Each suction cup of a glass lifter can be set along an arm. This part rides on the arm and carries the cup's guide boss.

- Arm: square tube of 50 mm with 8 mm corners and a 4 mm wall; 10.5 mm index holes in its front face, the innermost 34 mm from a stop screw's head.
- Index plunger: thread M16 × 1, pin 10 mm. The pin reaches 12 mm below its seat when locked and 4 mm when pulled.
- Boss: a round steel tube of 40 mm, parallel to the plunger, its axis 50 mm beside the arm's middle.
- The cup holds up to 2.8 kN if only two cups hold, 137 mm ahead of the arm's middle. It can rock by 4° to make up for tilt.
- It must slide by hand with dirt on the arm.
- 400 a year.

Square tube of 60 mm with a 4 mm wall fits almost without work. It is 52 mm inside, so it has 1 mm all round on the arm and still slides when dirty. Its side is 30 mm from the middle, exactly where the 40 mm boss touches it for welding.

The wall suits the plunger as well. The seat is 5 mm above the arm, so the pulled pin clears the arm by 1 mm and the locked pin goes 7 mm in, through the arm's wall.

The length is 64 mm. Half of that fits between the innermost hole and the stop, with 2 mm left. On an upright arm the cup's 384 Nm becomes 6 kN at each end. The play lets the slider tilt by 1.8°, which the cup's 4° takes up. It is S355 tube, sawn, with the weld bead inside ground flush and one thread cut in the middle of one face. Left in, the bead can stand 1 mm or more into the tube, which takes at least half of the 2 mm of play across the arm, and dirt can then jam the slider.

The model, in build123d:

```python
"""Slider."""

import math
from build123d import *

def sin(angle):
    return math.sin(math.radians(angle))


def cos(angle):
    return math.cos(math.radians(angle))


def both(size):
    return -size, size


KNOB_THREAD = (16, 1)
SLIDER_TUBE = (60, 60, 4, 8)
SLIDER_LONG = 64
DOWN = (Align.CENTER, Align.CENTER, Align.MAX)


def drilled(d, depth):
    with BuildPart() as hole:
        Cylinder(d / 2, depth, align=DOWN)
    return hole.part


section = SLIDER_TUBE
span = both(SLIDER_LONG / 2)
bevels = (0, 0)
cuts = [Pos(0, 0, SLIDER_TUBE[1] / 2) * drilled(KNOB_THREAD[0], 6)]

w, h, wall, r = section
with BuildPart() as tube:
    with BuildSketch(Plane.YZ.offset(span[0] - h)):
        RectangleRounded(w, h, r)
        RectangleRounded(w - 2 * wall, h - 2 * wall, r - wall, mode=Mode.SUBTRACT)
    extrude(amount=span[1] - span[0] + 2 * h)
    for x, bevel, keep in zip(span, bevels, (Keep.TOP, Keep.BOTTOM)):
        split(bisect_by=Plane((x, 0, 0), z_dir=(cos(bevel), 0, -sin(bevel))), keep=keep)
    if cuts:
        add(list(cuts), mode=Mode.SUBTRACT)

result = tube.part
```
